- Carries a toy car's wheel at one end and a small slotted disc at the other. Datum: the gearbox's middle, z = 0, wheel toward +z.
- Wheels of a common type push on: the shaft must be 5.3 to 5.4 mm across, 3.7 over two flats where they grip, and end at z = ±18.5. The wheel grips the last 2.9 mm, the disc sits from z = -18 to -15.
- Plastic bearings of 5.6 bore: z = -9.4 to -1.2, and z = 6.6 to 9.4, the second in a boss 8.4 across.
- An idling gear turns on the shaft from z = -1.1 to 5.2.
- Driving pinion: nylon, 9 teeth, module 0.75, axis 11.25 away, z = 4.8 to 8. Reduction 7 to 3.
- Loads: 0.08 N m stalled, and 4 N across the shaft at z = 29.4, from weight and drive together. 200 rpm.
- Made 40,000 times a year.

Gear and shaft are moulded as one piece in acetal. That saves a joint, and the material runs well in plastic bearings and against a nylon pinion.

The ring has 21 teeth, from z = 5.3 to 7.9. Its outer face is dished down to z = 6.5, so the bearing boss reaches into the gear and gains length without widening the gearbox.

The shaft stays round to 9.5 mm each side of the middle, past both bearings. The wheel's end leaves the mould lengthwise, so it tapers by 0.1 mm to 5.3 across, then runs parallel where the wheel grips. Cored holes from both ends, about 2 mm wide at the mouth, even out the walls and leave a 2 mm web between them.

The wheel's load bends the shaft with 4 x 20 = 80 N mm at the bearing's edge. Across the flats, with a section modulus of about 11 mm³, that is 7 to 8 MPa, low for acetal.

The part in build123d (millimetres):

```python
"""Output shaft."""

import math
from build123d import *

UP = (Align.CENTER, Align.CENTER, Align.MIN)
DRAFT = 0.6  # on moulded walls, degrees
HUB_GRIP = 2.9
BOX_T = 18.8
SHAFT_D, SHAFT_FLATS, SHAFT_L = 5.4, 3.7, 37  # TT gearmotor shaft
SHAFT_TAPER = 0.1  # the wheel's end leaves the mould lengthwise: it is drafted this much up to the land that grips
PRESSURE, THINNING, TIP_ROOM, ROOT_FILLET = 20, 0.05, 0.3, 0.3  # each mesh has 0.1 of backlash; tip room and root radius in modules
STAGES = [(8, 25), (9, 36), (17, 28), (9, 21)]  # pinion and wheel of each mesh, 48 to 1 in all
MODULES = [0.5, 0.5, 0.5, 0.75]
SHIFTS = [0.4, 0.4, 0.15, 0.35]  # on the pinions; each wheel takes the opposite
ADDENDA = [(0.95, 1), (0.95, 1.2), (1.05, 1.1), (1, 1.1)]  # long teeth stay in mesh when the load parts the gears by their play
FLARES = [(0, 0), (0, 0), (0, 0), (6, 14)]  # degrees by which the roots spread below the base circle: the last mesh bears 0.08 N m with 26 MPa
OUTPUT_Z = (5.3, 6.5, 7.9)  # the wheel's underside, the floor of its dish, its top
OUTPUT_DISH = 10.6


def lean(height, angle=DRAFT):
    return abs(height) * math.tan(math.radians(angle))


def post(d, foot, tip, mode=Mode.ADD):
    """A drafted round post, or the core pin of a hole: d across at its tip."""
    with Locations(Location((0, 0, foot), (0 if tip > foot else 180, 0, 0))):
        Cone(d / 2 + lean(tip - foot), d / 2, abs(tip - foot), align=UP, mode=mode)


def turned(points, mode=Mode.ADD):
    """Revolves a section of (radius, z) corners about z."""
    with BuildSketch(Plane.XZ) as section:
        Polygon(*points, align=None)
    revolve(section.sketch, Axis.Z, mode=mode)


def flatted(d, flats):
    with BuildSketch() as section:
        Circle(d / 2)
        Rectangle(d + 1, flats, mode=Mode.INTERSECT)
    return section.sketch


def layer(sketch, z0, z1, taper=0, mode=Mode.ADD):
    """Extrudes a sketch from z0 to z1."""
    extrude(sketch.moved(Location((0, 0, z0))), abs(z1 - z0), dir=(0, 0, math.copysign(1, z1 - z0)), taper=taper, mode=mode)


def involute(angle):
    return math.tan(angle) - angle


def half_tooth(module, teeth, shift, r):
    """Half the angle that a tooth takes at radius r."""
    alpha, pitch_r = math.radians(PRESSURE), module * teeth / 2
    thick = module * (math.pi / 2 + 2 * shift * math.tan(alpha)) - THINNING
    return thick / (2 * pitch_r) + involute(alpha) - involute(math.acos(min(1, pitch_r * math.cos(alpha) / r)))


def spur(stage, wheel=False, facing=0):
    """Involute outline with rounded roots; a tooth points to +x, or with facing=180 a gap to -x."""
    module, teeth, shift = MODULES[stage], STAGES[stage][wheel], SHIFTS[stage] * (-1 if wheel else 1)
    pitch_r = module * teeth / 2
    root, tip = pitch_r + module * (shift - ADDENDA[stage][not wheel] - TIP_ROOM), pitch_r + module * (shift + ADDENDA[stage][wheel])
    base = pitch_r * math.cos(math.radians(PRESSURE))
    start = base if base > root + module * ROOT_FILLET else root
    first = math.radians(facing) * (1 + 1 / teeth)

    def at(k, side, r):
        spread = max(0, start - r) * math.tan(math.radians(FLARES[stage][wheel])) / r
        a = first + 2 * math.pi * k / teeth + side * (half_tooth(module, teeth, shift, r) + spread)
        return r * math.cos(a), r * math.sin(a)

    radii = (start, (start + tip) / 2, tip)
    edges = []
    for k in range(teeth):
        edges += [Edge.make_three_point_arc(*(at(k, side, r) for r in radii)) for side in (-1, 1)]
        edges += [Edge.make_line(at(k, -1, tip), at(k, 1, tip)), Edge.make_line(at(k, 1, root), at(k + 1, -1, root))]
        edges += [Edge.make_line(at(k, side, root), at(k, side, start)) for side in (-1, 1) if start > root]
    outline = Face(Wire(edges))
    return outline.fillet_2d(module * ROOT_FILLET, [v for v in outline.vertices() if math.hypot(v.X, v.Y) < root + 0.001])


shoulder, land = BOX_T / 2 + 0.1, SHAFT_L / 2 - HUB_GRIP
with BuildPart() as shaft:
    layer(flatted(SHAFT_D, SHAFT_FLATS), -SHAFT_L / 2, -shoulder)
    Cylinder(SHAFT_D / 2, 2 * shoulder)
    tip = flatted(SHAFT_D - SHAFT_TAPER, SHAFT_FLATS)
    loft([Pos(0, 0, shoulder) * flatted(SHAFT_D, SHAFT_FLATS + SHAFT_TAPER), Pos(0, 0, land - 0.6) * tip], ruled=True)
    layer(tip, land - 0.6, SHAFT_L / 2)
    chamfer(shaft.edges().group_by(Axis.Z)[0] + shaft.edges().group_by(Axis.Z)[-1], 0.5)
    layer(spur(3, True, 180), OUTPUT_Z[0], OUTPUT_Z[2])
    turned([(SHAFT_D / 2, OUTPUT_Z[1]), (OUTPUT_DISH / 2 - 0.2, OUTPUT_Z[1]), (OUTPUT_DISH / 2, OUTPUT_Z[2]), (SHAFT_D / 2, OUTPUT_Z[2])], Mode.SUBTRACT)
    for end in (1, -1):
        post(1.6, end * SHAFT_L / 2, end * 1, Mode.SUBTRACT)  # cored

result = shaft.part
```
